The camera lift of a pipe crawler is set by hand. A stay props its arm, and the stay's upper end rides along inside the arm on this slider, which two thumb screws clamp. Datum: the axis of the stay's pin; x along the arm, z towards its web, mm.

- The arm's web is a 2.5 sheet with its inner face at z 9.5. The M4 thumb screws pass it at x 10, y ±22.
- When tight, their threads reach 13.9 below the web. The last 5 carry two jammed nuts, 7 across flats, which need 0.9 of clear travel.
- The stay's flanges lie outside y ±29.3 and turn on a 6 mm pin held by the slider.
- A 6 mm cable runs along the arm's middle, between pin and web.
- The clamp must hold 65 N along the arm.
- Splashed with dirty water; 300 a year.

The load is small and the shape blocky, so the slider is milled from 6061 and anodised. It is 57.8 mm wide, which leaves 0.4 mm to each flange of the stay, and its top lies flat against the web to give the clamp its friction.

The screws' length settles the thickness under them: 13.9 less 5 for the nuts and 0.9 of travel leaves 8 mm, threaded M4 right through. Ahead of x 4.3 the block is cut away below that, which gives the nuts their room.

A trough 14 mm wide runs along the middle for the cable. It goes 0.2 mm deeper than the pin, so the pin crosses it in the open, and a 2.8 mm web underneath joins the two halves. The pin's seat is reamed through both in one pass, so that they line up.

The model, in build123d:

```python
"""Slider. Its origin lies on the stay's pin; the cable runs over the pin, through its trough."""

from build123d import *

SIDES = (-1, 1)  # right, left
SHEET, BEND_R = 2.5, 2.5
PLAY, BENT_PLAY = 0.2, 0.4  # a side: where a rod or the lamp block at the arm's end (BLOCK_W) sets the width, and where a bend does
LINK_R = 7
PIN_D = 6
BUSH_FLANGE = 1
BLOCK_W = 64
LINK_IN = BLOCK_W / 2 + PLAY + BUSH_FLANGE
STAY_OUT = LINK_IN - BENT_PLAY - BUSH_FLANGE
WEB = LINK_R + BEND_R + SHEET  # from a channel's pin line to the outside of its web
KNOB_X = 137
KNOB_Y = 22
SLIDER_PIN, SLIDER_REAR, SLIDER_FRONT, SLIDER_TROUGH, SLIDER_STEP, SLIDER_NUT = 127, -6, 15.5, 14, 4.3, 8
UNDER = (Align.CENTER, Align.CENTER, Align.MAX)
CUT = Mode.SUBTRACT
OUT = {s: Rot(-90 * s, 0, 0) for s in SIDES}


def bore(d, depth, lead=0.0):
    """A flat-bottomed hole down from each current location."""
    Cylinder(d / 2, depth, align=UNDER, mode=CUT)
    if lead:
        Cone(d / 2, d / 2 + lead, lead, align=UNDER, mode=CUT)


half, top = STAY_OUT - SHEET - BENT_PLAY, WEB - SHEET
with BuildPart() as p:
    with Locations(((SLIDER_REAR + SLIDER_FRONT) / 2, 0, top)):
        Box(SLIDER_FRONT - SLIDER_REAR, 2 * half, top - SLIDER_REAR, align=UNDER)
        Box(SLIDER_FRONT - SLIDER_REAR, SLIDER_TROUGH, top + PIN_D / 2 + 0.2, align=UNDER, mode=CUT)
    with Locations((SLIDER_STEP, 0, top - SLIDER_NUT)):  # room for the knobs' nuts
        Box(SLIDER_FRONT, 2 * half, top - SLIDER_REAR, align=(Align.MIN, Align.CENTER, Align.MAX), mode=CUT)
    with Locations([(KNOB_X - SLIDER_PIN, s * KNOB_Y, top) for s in SIDES]):  # M4
        bore(4, SLIDER_NUT)
    with Locations([Pos(0, s * half, 0) * OUT[s] for s in SIDES]):
        bore(PIN_D, half, 0.3)

result = p.part
```
